This plate bridges the two track units of a small indoor rover and carries its body. Sizes are in mm from the centre line (x), the drive axis (y, to the rear) and the plate's underside (z).

- The track units have upright faces at x = ±76. Each is held by an M3 screw at (y, z) = (-37, -8) and an M5 at (-6, -9), both driven from outside.
- Each unit has two 3 mm dowels, at (-28, -10) and (8, -7), that stand 2 mm inward.
- Two body plates lie on top, held by M3 screws from below at x = ±18.5 and ±47, y = -18 and 13.5, and at x = ±61, y = -18.
- Two gearboxes, 25 in diameter, lie across it with their axis at z = 15.
- Obstacles pass beneath, between x = ±71; nothing there may reach below z = -10.
- Loads: 110 N down at the middle; 50 N sideways on a unit, 72 below the plate.
- 2,000 a year.

The gearboxes' undersides are at z = 2.5, so the plate can be 2 mm thick with 0.5 mm to spare. I cut it from 5052-H32, which takes a 2 mm inside bend, and fold a flange down each side to meet the track units. Separate brackets would add joints just where the units must stay square.

At mid-span the plate is 70 mm wide. Taken as hinged at the flanges, 110 N gives 110 x 150 / 4 = 4,125 N mm, or 88 MPa. The sideways knock puts 3,600 N mm on a flange 62 mm long, 87 MPa, and 3,150 N mm on the 48 mm left between its holes, 98 MPa. The sheet yields at about 190.

The flanges reach 16 mm below the underside, which leaves metal round the M5 hole. The screws come from outside, so the flanges get 4.2 and 6.4 mm holes for clinch nuts. The dowel holes are 3.15 mm: their play takes up small errors in the dowels' distance, and over 36 mm it lets a unit turn only about 0.2 degrees.

The part in FreeCAD (millimetres):

```python
"""Belly plate."""

import FreeCAD as App
import Part
from FreeCAD import Vector

SIDES = (-1, 1)  # left, right
SHEET = 2
BEND_R = 2
M3_CLEAR = 3.4
CLINCH_HOLE, M5_CLINCH_HOLE = 4.2, 6.4  # for self-clinching nuts M3 and M5
FRAME_X = 76
FLANGE_SCREW, FLANGE_BOLT = (-37, 86), (-6, 85)  # driven from outside into clinch nuts, where a straight driver reaches
DOWELS = [(-28, 84), (8, 87)]
DOWEL_HOLE = 3.15
BELLY_Z = 94
BELLY_FRONT, BELLY_REAR, BELLY_TONGUE, FLANGE_FRONT, FLANGE_H, FLANGE_HEEL = -51, 19, 58, -43, 18, (3, 10)
CORNER_R = 4
ROW_X, FRONT_ROW_Y, REAR_ROW_Y = (-47, -18.5, 18.5, 47), -18, 13.5
FRONT_ROW = [(x, FRONT_ROW_Y) for x in ROW_X]
REAR_ROW = [(x, REAR_ROW_Y) for x in ROW_X]
SIDE_POSTS = [(side * 61, FRONT_ROW_Y) for side in SIDES]


def drill(piece, places, d):
    """Holes along z through the sheet of the piece."""
    return piece.cut([Part.makeCylinder(d / 2, SHEET + 2, Vector(x, y, -1)) for x, y in places])


def bend_block(half_width, top, radius):
    """A block from the foot of the flanges up to top, with its two long top edges rounded."""
    block = Part.makeBox(2 * half_width, BELLY_REAR - FLANGE_FRONT, top - foot, Vector(-half_width, FLANGE_FRONT, foot))
    edges = [e for e in block.Edges
             if abs(e.CenterOfMass.z - top) < 0.01 and abs(abs(e.CenterOfMass.x) - half_width) < 0.01]
    return block.makeFillet(radius, edges)


FLANGE_HOLES = [(FLANGE_SCREW, CLINCH_HOLE), (FLANGE_BOLT, M5_CLINCH_HOLE), *[(at, DOWEL_HOLE) for at in DOWELS]]

foot, wall = SHEET - FLANGE_H, FRAME_X - SHEET
belly = bend_block(FRAME_X, SHEET, BEND_R + SHEET).cut(bend_block(wall, 0, BEND_R))

# side outline of the flanges
outline = [(FLANGE_FRONT, SHEET), (FLANGE_FRONT, foot), (FLANGE_HEEL[0], foot), (BELLY_REAR, SHEET - FLANGE_HEEL[1]), (BELLY_REAR, SHEET)]
points = [Vector(-FRAME_X, y, z) for y, z in outline]
flange = Part.Face(Part.makePolygon(points + points[:1])).extrude(Vector(2 * FRAME_X, 0, 0))
flange = flange.makeFillet(CORNER_R, [e for e in flange.Edges if abs(e.CenterOfMass.x) < 0.01 and e.CenterOfMass.z < -0.01])
belly = belly.common(flange)
belly = belly.cut([
    Part.makeCylinder(d / 2, 2 * FRAME_X + 2, Vector(-FRAME_X - 1, y, z - BELLY_Z), Vector(1, 0, 0))
    for (y, z), d in FLANGE_HOLES
])

# tongue in front of the flanges
tongue = Part.makeBox(2 * BELLY_TONGUE, FLANGE_FRONT - BELLY_FRONT, SHEET, Vector(-BELLY_TONGUE, BELLY_FRONT, 0))
tongue = tongue.makeFillet(CORNER_R, [
    e for e in tongue.Edges
    if abs(e.CenterOfMass.y - BELLY_FRONT) < 0.01 and abs(e.CenterOfMass.z - SHEET / 2) < 0.01
])
belly = belly.fuse(tongue).removeSplitter()
belly = drill(belly, [*FRONT_ROW, *REAR_ROW, *SIDE_POSTS], M3_CLEAR)

result = belly
Part.show(result)
```
